Design the spacer block that joins a round landing leg to a rack rail's clamps. Eight go on each aircraft, 480 a year.

Take the leg's axis as datum. The leg is a tube 44.45 mm across with a 1.2 mm wall. Two rail clamps, 9.5 mm wide and each centred on one of the screws, have flat faces square to the screws, 31 mm from that axis. Two M5 screws, 29 mm either side of the axis, run from a strap behind the leg through your block and on into the rail clamps. The strap is 9.5 mm wide and stops 0.5 mm short of the leg's middle plane.

Each block passes 184 N along the leg and up to 1.6 kN across it. It must not creep along the leg when the aircraft shakes; the tube may have one 3 mm hole at each block. Outdoor use.

The block has a half-round seat for the leg on one side and a flat face 31 mm from the leg's axis on the other. That profile is cut by laser from 9.53 mm plate of 6061-T6, the strap's width, so no milling is needed.

It is 70 mm long, which leaves 6 mm beyond each screw's centre. The 5.5 mm screw holes are drilled through its height and keep 2 mm of metal on either side. Behind the seat 8.8 mm remains, which the rail clamps bend: 800 N × (29 - 11) mm over 84 mm³ is about 170 MPa, before the screws' own pull.

Friction alone might let the block creep. A 3 mm hole through its middle takes a spring pin that also enters the tube. The pin can carry all 184 N: on the 1.2 mm wall that is 184 / (3 × 1.2) = 51 MPa.

The seat stops 0.5 mm short of the middle plane, so the clamp closes on the tube before the halves meet.

The part in CadQuery (millimetres):

```python
"""Leg saddle."""

import cadquery as cq

CLEAR = {3: 3.4, 4: 4.5, 5: 5.5, 6: 6.6}
LEG_D = 44.45
CLAMP_W = 9.53
CLAMP_GAP = 0.5
CLAMP_EDGE = 6
LEG_SPAN = 29
DOWEL_D = 3
LEG_SADDLE = 31


def clamp_blank(d, span, width, height):
    """Half of a tube clamp, round z and on the +y side: a block of that height."""
    tube = cq.Workplane("XY").circle(d / 2).extrude(width, both=True)
    return (
        cq.Workplane("XY", origin=(0, CLAMP_GAP, 0))
        .box(2 * (span + CLAMP_EDGE), height - CLAMP_GAP, width, centered=(True, False, True))
        .cut(tube)
    )


d = LEG_D
span = LEG_SPAN
width = CLAMP_W
bore = CLEAR[5]
height = LEG_SADDLE

result = (
    clamp_blank(d, span, width, height)
    .copyWorkplane(cq.Workplane("ZX", origin=(0, height, 0)))
    .pushPoints([(0, -span), (0, span)])
    .hole(bore)
    .pushPoints([(0, 0)])
    .hole(DOWEL_D)
)
```
